Visible trim at a cart's front corner. It closes the gap beside a door and holds down the edge of the plastic front cover.

- Datum: the cabinet's end wall, with "out" meaning away from it, and the cart's centre plane. Heights are from the floor.
- Cabinet side at 352 from the centre plane; door face at 390. The door's hinge edge stops 18 short of the end wall, and the sill below it, at heights 365 to 375, stops 5 short.
- Cover: 4.2 thick, begins 37 out. Its side lies at 381.8 there and leans inward by 0.155 per mm.
- Behind the cover a steel flange has M4 nuts 51 out, at heights 420, 1,016 and 1,612. It is bent from the end wall's 1.5 mm skin, which runs on past the cabinet's side to 383.5; the trim's foot goes behind that skin.
- Skirt below ends at 362, the roof begins at 1,672.
- Wiped down daily and knocked by trolleys.
- 100 a year.

The section is the same over the whole height, with two walls at odd angles and a long visible face. That suits an extrusion: the die is small, and the edges come out straighter than in sheet with three folds. It is 6063, 2 mm thick (1.8 mm at the thinnest of the step), sawn, drilled and painted.

From the cabinet's side at 352 mm a foot runs out to 390 mm and closes the gap. The face then continues flush with the door. Before the cover begins it steps in, and a lip lies on the cover with the same lean, from 36 to 66 mm out. It hides the cover's cut edge and presses on 29 mm of it.

Three 4.5 mm holes, square to the lip, let M4 screws clamp lip, cover and flange together. The length of 1,307 mm leaves 0.5 mm above the skirt and 2.5 mm below the roof.

The model, in OpenSCAD:

```openscad
// Front post. The trim that closes the gap beside the doors and clamps a cover's edge.
// x runs from the cart's centre plane, y up from the post's middle, which is 1016 above the floor, and z out from the end wall.

$fn = 96;
eps = 0.01;

SKIRT_Z = [160, 362];
CAB_Y = 352;
SKIN_T = 1.5;
DOOR_Y = 390;
FRONT = 0;
COVER_SIDE = 387.5;
COVER_LEAN = 0.155;
COVER_RIM = [37, 11];
POST_OUT = [66, 35];
POST_SCREW = [51, 22];
POST_Z = 1016;
POST_SCREWS = [-596, 0, 596];

POST_L = 2 * (POST_Z - SKIRT_Z[1]) - 1;
BEND_R = 1;

// Half the width of an end cover, d under its outer face.
function cover_side(out, d = 0) = COVER_SIDE - COVER_LEAN * out - d * norm([1, COVER_LEAN]);

// Points of an arc about c, from angle a to angle b.
function arc(c, r, a, b, steps = 24) =
    [for (i = [0:steps]) let (t = a + (b - a) * i / steps) c + r * [cos(t), sin(t)]];

module post_section(end) {
    lip = COVER_RIM[end] - 1;
    tip = POST_OUT[end];
    back = -SKIN_T;
    polygon(concat(
        [[CAB_Y, back - 2]],
        arc([DOOR_Y - BEND_R, back - 2 + BEND_R], BEND_R, -90, 0),
        [
            [DOOR_Y, lip - 6],
            [cover_side(lip, -2), lip],
            [cover_side(tip, -2), tip],
            [cover_side(tip), tip],
            [cover_side(lip - 0.5), lip - 0.5],
            [DOOR_Y - 2, lip - 7],
            [DOOR_Y - 2, back],
            [CAB_Y, back]
        ]
    ));
}

// Holes for the post screws, square to the cover's side, from d under it.
module wing_holes(end, d, hole_d, depth) {
    out = POST_SCREW[end];
    for (h = POST_SCREWS)
        translate([cover_side(out), h, out])
            rotate([0, 90 - atan(COVER_LEAN), 0])
                translate([0, 0, -d])
                    cylinder(d = hole_d, h = depth);
}

end = FRONT;

difference() {
    rotate([90, 0, 0])
        linear_extrude(height = POST_L, center = true)
            post_section(end);
    wing_holes(end, 1, 4.5, 4);
}
```
